In a small robot wrist motor, the front ball bearing (6 × 15 × 5 mm) needs a carrier that is fixed in the housing's 36 mm bore. The reducer's flat spigot closes that bore, but for a 12 mm hole that lets the drive through and keeps clear of the bearing's inner ring, and is the datum: the bearing starts right on it, the bore narrows 2.5 mm above it, the stator with its 21 mm hole begins at 3.5 mm, and the spinning magnets, 20.2 mm across, at 6.5 mm. An 8 mm shaft shoulder comes down to the bearing, a spring at the other end of the rotor pushes with 10 N, and 300 carriers a year are needed.

The bearing is 5 mm wide but the housing's bore has only 2.5 mm of depth. So the shield is a thin rim with a boss that reaches up into the stator's hole.

The rim is 2.5 mm thick and 36.02 mm across, a press fit. The boss is 19 mm across, which leaves 1 mm to the stator all round and 2 mm of wall round the bearing. It ends at 6 mm, half a millimetre below the magnets.

A 1 mm lip at the top stops the bearing, and the reducer's spigot closes the other side, so no retaining ring is needed. The lip's 12 mm hole clears the 8 mm shaft shoulder by 2 mm.

Every surface is round, so I turn it from 6061-T6 bar. The bearing seat is bored to 14.99 mm for a light press.

CAD program (OpenSCAD, mm):

```openscad
// J6 end shield. The spigot's face, from which the brief measures, is at z = -48, and up is +z.

$fn = 96;

FIT = 0.02;  // interference of a press fit, and play of a slip fit
J6_SHIELD = [36, 2.5, -48];
J6_SHIELD_BOSS = [19, 6];
J6_FRONT_BEARING = [6, 15, 5];

J6_SHIELD_TOP = J6_SHIELD[2] + J6_SHIELD[1];

// The bearing's outer ring lies between the lip and the reducer's spigot.
module j6_shield_profile() {
    d = J6_SHIELD[0];
    face = J6_SHIELD[2];
    boss_d = J6_SHIELD_BOSS[0];
    high = J6_SHIELD_BOSS[1];
    seat = J6_FRONT_BEARING[1];
    width = J6_FRONT_BEARING[2];

    rim = (d + FIT) / 2;
    bore = (seat - FIT / 2) / 2;
    lip = seat / 2 - 1.5;

    polygon([
        [rim, face],
        [rim, J6_SHIELD_TOP - 0.3],
        [rim - 0.3, J6_SHIELD_TOP],
        [boss_d / 2, J6_SHIELD_TOP],
        [boss_d / 2, face + high],
        [lip, face + high],
        [lip, face + width],
        [bore, face + width],
        [bore, face + 0.3],
        [bore + 0.3, face]
    ]);
}

rotate_extrude() j6_shield_profile();
```
